A robot-shaped kiosk has two fixed arms, each a hollow body closed by an outer cover. This part is the cover, and it shows in a second colour.

- Outline, shared with the arm's body at the joint: a leaf 370 mm long and about 130 mm wide. The shoulder has a radius of 60 mm, the hand 26 mm, and the sides are arcs of 620 mm.
- A lip of ABS, fixed in the body, stands about 2 mm out of the joint, 2.9 mm inside the outline. It lines the cover up.
- No fixings may show, and the edge must not feel sharp to people brushing past.
- Load: 110 N, pressed on with a hand.
- The same cover must fit the left and the right arm.
- 200 a year.

A large, shallow, smooth cover in small numbers is a case for vacuum forming. One tool serves both arms, because the outline is symmetrical about its long axis. ABS forms well, takes paint and bonds to the ABS lip.

The cover is a dish 13 mm high with a flat top. Its upper edge has a 10 mm radius, so nothing sharp meets a passing hand, and the sheet is not drawn thin at a corner. The sides lean in by 4° to leave the tool.

The wall is 2.6 mm. The lip lies 2.9 mm inside the outline, so the cover slips over it with room for adhesive. The rim is trimmed flat and butts against the body's edge. Since the two are painted in different colours, each is painted before bonding, and the line between the colours needs no masking. The lip, and the strip inside the cover's rim that is bonded to it, must be kept free of paint, or the joint holds only as well as the paint does.

CAD program (CadQuery, mm):

```python
"""Arm plate."""

import math
import cadquery as cq


def tan(degrees):
    return math.tan(math.radians(degrees))


ARM_L = 370
SHOULDER_R, HAND_R, ARM_SIDE_R = 60, 26, 620
ARM_WALL, ARM_DRAFT = 2.6, 4
ARM_PLATE = (13, 10)


def arm_outline(inset, z):
    """A leaf of four arcs: the shoulder's top at the origin, the hand toward -y."""
    shoulder, hand = cq.Vector(0, -SHOULDER_R), cq.Vector(0, HAND_R - ARM_L)
    span, to_shoulder, to_hand = shoulder.y - hand.y, ARM_SIDE_R - SHOULDER_R, ARM_SIDE_R - HAND_R
    up = (to_hand ** 2 - to_shoulder ** 2 + span ** 2) / (2 * span)
    centre = hand + cq.Vector(-math.sqrt(to_hand ** 2 - up ** 2), up)
    a, b = (centre + (end - centre).normalized() * (ARM_SIDE_R - inset) for end in (shoulder, hand))
    side = centre.x + ARM_SIDE_R - inset
    return (
        cq.Workplane("XY", origin=(0, 0, z))
        .moveTo(-a.x, a.y)
        .threePointArc((0, -inset), (a.x, a.y))
        .threePointArc((side, centre.y), (b.x, b.y))
        .threePointArc((0, inset - ARM_L), (-b.x, b.y))
        .threePointArc((-side, centre.y), (-a.x, a.y))
        .close()
        .val()
    )


def arm_dish(high, edge, under=0.0):
    """A dish on z = 0, so high at the shoulder, with a level top."""
    outlines = [arm_outline(under + z * tan(ARM_DRAFT), z) for z in (0, high - under)]
    return (
        cq.Workplane(obj=cq.Solid.makeLoft(outlines, True))
        .faces(">Z")
        .edges()
        .fillet(edge - under)
    )


result = arm_dish(*ARM_PLATE).cut(arm_dish(*ARM_PLATE, ARM_WALL))
```
